- Hinged upright of one gate leaf on a work platform; two leaves, 400 a year.
- Datum: its lower end, with 551 mm from there to the upper end. Thin caps close both ends.
- The leaf's frame, a U of 30 mm square tube, meets its side with the arms' middles at 15 and 536.
- Two hinge plates lie on the front face, each held by two M8 bolts right through, at 92.5 and 134.5, and at 442.5 and 484.5. Each bolt runs in a spacer sleeve of 12 mm, as long as the tube is deep and welded into it; these welds hold the stile to its hinges.
- When shut, the rear face rests on fixed stops at the hinges' heights.
- 500 N outward at the leaf's free edge, 305 mm from the stile's middle.
- Slammed by springs many times a day, in rain.

The push at the free edge twists the stile, so it should be a closed section. In a 30 × 30 × 2 mm square tube, 500 N × 305 mm gives a shear of about 49 MPa, well within S355. The tube's faces run flush with the leaf's frame, and its flat front and rear suit the hinges and stops.

Bolts pulled tight across a 2 mm tube would crush it. The four cross holes are therefore 12.1 mm, to take the sleeves, which then carry the clamping force from one face to the other. They run front to back only, so the side that takes the frame's welds stays whole.

The tube is sawn square at 551 mm and drilled. The outer faces of the frame's arms come level with its ends, and one cap closes each end.

The part in build123d (millimetres):

```python
"""Gate stile."""

from build123d import *

DECK_T = 2
RAIL = 30
RAIL_WALL = 2
RAIL_R = 4
GATE_Z = 1412
GATE_H = 555
HINGE_ZS = (1250, 1600)
HINGE_BOLT_Z = {-1: 27, 1: 21}  # on the post and on the gate
HINGE_SLEEVE_HOLE_D = 12.1


def tube_section(w, h, wall, r):
    with BuildSketch() as sketch:
        RectangleRounded(w, h, r)
        RectangleRounded(w - 2 * wall, h - 2 * wall, r - wall, mode=Mode.SUBTRACT)
    return sketch.sketch


def holes(points, d, plane, depth, both=False):
    """Round holes at points of a plane, to be subtracted."""
    with BuildPart() as pins:
        with BuildSketch(plane):
            with Locations(*points):
                Circle(d / 2)
        extrude(amount=depth, both=both)
    return pins.part


STILE_L = GATE_H - 2 * DECK_T
HINGE_BOLT_ZS = {side: [z + s * step for z in HINGE_ZS for s in (-1, 1)] for side, step in HINGE_BOLT_Z.items()}
STILE_Z = GATE_Z - STILE_L / 2
length = STILE_L
mitre = False
bolts = [z - STILE_Z for z in HINGE_BOLT_ZS[1]]
wall = RAIL_WALL
r = RAIL_R

with BuildPart() as tube:
    with BuildSketch():
        add(tube_section(RAIL, RAIL, wall, r))
    extrude(amount=length + RAIL * mitre)
    if mitre:
        split(bisect_by=Plane((0, 0, length), z_dir=(-1, 0, 1)), keep=Keep.BOTTOM)
    if bolts:
        add(holes([(0, z) for z in bolts], HINGE_SLEEVE_HOLE_D, Plane.YZ, RAIL, True), mode=Mode.SUBTRACT)

result = tube.part
```
